Two of these make the clamp that holds a survey boat's sensor probe upright, raised or lowered. That is 300 a year.

Measured from the probe's axis and the deck drum's flat top:
- Probe: a 76 mm stainless tube, 2.1 kg.
- The drum has four M4 threads on a rectangle, ±19 mm fore and aft and ±51 mm across.
- One half stays fast. The other must slide back about a millimetre when the clamp is eased, with its drum screws left tight. Sleeves 6 mm across and 6 mm high stand round those screws. Under the head of each of the four drum screws lies a washer, 12 mm across and 1.6 mm thick.
- Lowered, the probe rests by its 80 mm cap rim on the clamp, 30 mm above the drum.
- A carrying handle begins 58 mm aft of the axis.
- Two M4 screws close the clamp, worked from outside with a hex key. Their lock nuts, 7 mm across flats, lie against the sliding half.
- Salt water; both halves should be one part.

One shape can serve as the fixed and the sliding half if the foot has slots. They are 8 x 6.3 mm, so a 6 mm sleeve lets the half move a millimetre either way. The foot is 5.8 mm thick, 0.2 mm less than the sleeve, so tight drum screws don't pinch it.

Each half is milled from an aluminium 6061-T6 block and anodised against salt. The band is 88 mm across and 24 mm high. Its bore is 0.25 mm larger in radius than the tube, to take the largest one, and each half stops 1 mm short of the middle, so the clamp closes on the tube and not on itself.

Lugs 8 mm thick take the pinch screws at ±52 mm. Nothing on the lugs keeps the nuts from turning, so a 7 mm spanner must hold them while the key turns. With 500 N in each screw and a friction of 0.15, the halves hold about 300 N against the probe's 21 N. A lip 85 mm across rises another 6 mm to catch the cap at 30 mm.

The model, in build123d:

```python
"""Collar half."""

import math
from build123d import *

PROBE_D = 76
COLLAR_D, COLLAR_H, COLLAR_FOOT, COLLAR_SLIT, COLLAR_SCREWS, PINCH_Y, PINCH_Z = 88, 24, 5.8, 1, (38, 102), 52, 18
COLLAR_RELIEF = 0.25
COLLAR_SLOT = (8, 6.3)
COLLAR_LIP = (85, 6)
SIDES = (-1, 1)


def tan(angle):
    return math.tan(math.radians(angle))


def rounded(points, inset=0.0):
    """A face through corners (u, v) or (u, v, radius), set in by inset."""
    corners = [Vector(*p[:2]) for p in points]
    turn = math.copysign(1, sum(a.cross(b).Z for a, b in zip(corners, corners[1:] + corners[:1])))
    spans = []
    for k, (corner, point) in enumerate(zip(corners, points)):
        a, b = (corner - corners[k - 1]).normalized(), (corners[(k + 1) % len(corners)] - corner).normalized()
        corner += Vector(-a.Y - b.Y, a.X + b.X) * (turn * inset / (1 + a.dot(b)))
        radius = max(point[2] - inset * turn * math.copysign(1, a.cross(b).Z), 0) if len(point) > 2 else 0
        leg = radius * abs(a.cross(b).Z) / (1 + a.dot(b))
        spans.append((corner - a * leg, a, corner + b * leg))
    edges = []
    for k, (start, way, end) in enumerate(spans):
        edges += [Edge.make_line(spans[k - 1][2], start)] if (start - spans[k - 1][2]).length > 1e-6 else []
        edges += [Edge.make_tangent_arc(start, way, end)] if (end - start).length > 1e-6 else []
    face = Face(Wire(edges))
    return face if face.normal_at().Z > 0 else -face


def both_sides(points):
    """Corners on the starboard side, and back along the port side."""
    return [*points, *[(p[0], -p[1], *p[2:]) for p in reversed(points)]]


def box_plan(x, size, radius, inset=0.0):
    return rounded([(x + i * size[0] / 2, j * size[1] / 2, radius) for i, j in ((-1, -1), (1, -1), (1, 1), (-1, 1))], inset)


def section(*points):
    """A half section through corners (r, z) or (r, z, radius), to be revolved about z."""
    return Plane.XZ * rounded(list(points))


def frame(origin, z, x=None):
    """The place at origin whose z points along z."""
    return Location(Plane(origin, x_dir=x, z_dir=z))


def hole(place, d, depth, sink=0):
    """A drilled hole that enters at the place and runs down its z."""
    return {"place": place, "d": d, "depth": depth, "sink": sink, "tap": 0}


def drilled(holes):
    """What the drill, tap and countersink take out for these holes."""
    out = []
    for h in holes:
        r, mouth = h["d"] / 2, max(h["d"], h["tap"], h["sink"]) / 2
        steps = [(r, r - mouth)] if h["sink"] else [(mouth, -h["tap_depth"]), (r, -h["tap_depth"])] if h["tap"] else []
        shape = section((0, 0.6), (mouth, 0.6), *[(mouth, 0)] * bool(h["sink"]), *steps, (r, -h["depth"]), (0, -h["depth"] - r / tan(59)))
        out.append(h["place"] * Solid.revolve(shape, 360, Axis.Z))
    return out


LUG_T, LUG_R = 8, COLLAR_H - PINCH_Z
LUG_REACH = PINCH_Y + LUG_R
COLLAR_HOLES = [hole(frame((COLLAR_SLIT, s * PINCH_Y, PINCH_Z), (-1, 0, 0), (0, 0, 1)), 4.5, LUG_T + 1) for s in SIDES]


def collar_slot(s):
    return Pos(0, s * COLLAR_SCREWS[1] / 2) * box_plan(COLLAR_SCREWS[0] / 2, COLLAR_SLOT, COLLAR_SLOT[1] / 2)


def collar_plan(level):
    """Half the probe's collar from above: its foot, the band with two lugs that stands on it."""
    with BuildSketch(mode=Mode.PRIVATE) as half:
        if level == "foot":
            add(rounded(both_sides([(0, 62), (26, 60, 10), (47, 22, 30)])))
        elif level == "lip":
            Circle(COLLAR_LIP[0] / 2)
        else:
            Circle(COLLAR_D / 2)
            Rectangle(2 * (COLLAR_SLIT + LUG_T), 2 * LUG_REACH)
            fillet([v for v in half.vertices() if v.X > 0 and abs(v.Y) < COLLAR_D / 2 and abs(v.Y) > 1], 4.5)
        with Locations((-COLLAR_RELIEF, 0)):
            Circle(PROBE_D / 2 + COLLAR_RELIEF, mode=Mode.SUBTRACT)
        split(bisect_by=Plane.YZ.offset(COLLAR_SLIT))
    return half.face()


with BuildPart() as collar:
    extrude(collar_plan("foot"), COLLAR_FOOT, dir=(0, 0, 1))
    extrude(collar_plan("band"), COLLAR_H, dir=(0, 0, 1))
    for s in SIDES:
        extrude(collar_slot(s), COLLAR_FOOT, mode=Mode.SUBTRACT)
    fillet([e for e in collar.edges().filter_by(Axis.X).group_by(Axis.Z)[-1] if abs(e.center().Y) > PINCH_Y], LUG_R)
    extrude(Pos(0, 0, COLLAR_H) * collar_plan("lip"), COLLAR_LIP[1], dir=(0, 0, 1))
    add(drilled(COLLAR_HOLES), mode=Mode.SUBTRACT)

result = collar.part
```
